Behind the sweeping roller of a robot vacuum, something has to trail over the floor and keep the dirt in the roller's reach. It mounts on a guard plate 2 mm thick, whose top lies 6 mm above the floor. The plate hangs on a hinged deck and can rise 7 mm there. The plate's opening has a straight rear edge 155 mm long, and a wall rises 2.6 mm behind that edge. The roller is 152 mm long and sweeps a circle of 40 mm, with its axis 18 mm ahead of the edge and 19 mm above the floor. When the robot parks, the piece is dragged over a rubber rim 4.5 mm high and must spring back. It meets grit, hair and wet floors. We need 60,000 a year.

The section is the same from end to end, so I extrude it in TPE and cut it to 152 mm, the roller's length. No mould is needed.

It is an angle. One leg, 1 mm thick, hangs in front of the opening's edge and ends 0.2 mm above the floor: close enough to catch grit, without dragging on a flat floor. Below the plate 3.8 mm of it are free, and soft TPE lets that length fold over the parking rim and return. The rim stands 0.5 mm higher than the plate's underside, so the hinged plate rides up over it, by 1.5 mm where the folded leg lies between them. It can rise 7 mm.

The other leg lies on the plate and is glued there. It reaches 2.3 mm behind the edge, just short of the wall. The plate's edge backs the upright leg when dirt pushes it rearwards. The top is 7 mm above the floor, which keeps the front corner 0.8 mm away from the roller's sweep.

CAD program (FreeCAD, mm):

```python
"""Roller lip. x runs along it from its middle, y rearwards, z up from the floor; the opening's rear edge lies at y = 12."""

import FreeCAD as App
import Part
from FreeCAD import Vector

ROLLER_L = 152
TUNNEL_LOW = 6
LIP_Y = 11

LIP_SECTION = [(LIP_Y, 0.2), (LIP_Y + 1, 0.2), (LIP_Y + 1, TUNNEL_LOW), (LIP_Y + 3.3, TUNNEL_LOW), (LIP_Y + 3.3, TUNNEL_LOW + 1), (LIP_Y, TUNNEL_LOW + 1)]


def make_roller_lip():
    points = [Vector(-ROLLER_L / 2, y, z) for y, z in LIP_SECTION]
    face = Part.Face(Part.makePolygon(points + points[:1]))
    return face.extrude(Vector(ROLLER_L, 0, 0))


result = make_roller_lip()
Part.show(result)
```
